A firefighting robot's fan duct, 690 mm in outside diameter with a 3 mm wall, tilts on a cross tube whose centre is 400 mm below the duct's axis. The tube is 70 mm in diameter and 394 mm long. Two of these parts, one against the front and one against the rear of the tube, join it to the duct; 80 are needed a year. Each carries up to 10 kN in its own plane and 4.5 kN along the duct. Fixed stands with round heads of 55 mm radius about the tube's axis begin 205 mm either side of the middle, and the duct tilts 45° between them. A tilt sensor with two M5 screws 50 mm apart must sit near the tube.

The thin duct wall wants its load spread wide, while the stands leave little width at the tube. So the rib is narrow below and wide above: 378 mm at the tube, then flaring to 470 mm. The flare reaches out over the stands only 82 mm above the tube's axis, so it passes clear of their heads. Its top is cut to the duct's radius and touches it over about 78° of arc.

It is 8 mm stainless plate, laser-cut, and welds to the stainless duct. The force along the duct bends it. Taken as a cantilever from the highest end of the arc, 4,500 × 132 / (378 × 8² / 6) = 147 MPa. Held at both ends, it will see less.

The rib stops 8 mm short of each tube end, which keeps the weld away from the end faces. Two M5 threads take the sensor, and both ribs have them, so there is one part to cut.

The model, in CadQuery:

```python
"""Cradle rib."""

import cadquery as cq

WEB_T = 8
SEAM = 0.05  # the gap at which curved pieces are fitted up for welding
PIVOT_TUBE = (70, 44, 394)
PIVOT_DROP = 400
BARREL_R = 345

TILT_SCREWS = [(-25, -405), (25, -405)]

half, low = PIVOT_TUBE[2] / 2 - 8, -PIVOT_DROP - PIVOT_TUBE[0] / 2

web = (
    cq.Workplane("XY")
    .polyline([
        (-half, low), (half, low), (half, -335), (235, -285),
        (210, -262), (-210, -262), (-235, -285), (-half, -335),
    ])
    .close()
    .extrude(WEB_T)
)
web = web.edges("|Z").edges(">>Y[1]").fillet(30)
web = web.edges("|Z").edges("<Y").fillet(15)

barrel = cq.Workplane("XY").circle(BARREL_R + SEAM).extrude(WEB_T)
screws = cq.Workplane("XY").pushPoints(TILT_SCREWS).circle(5 / 2).extrude(WEB_T)

result = web.cut(barrel).cut(screws)
```
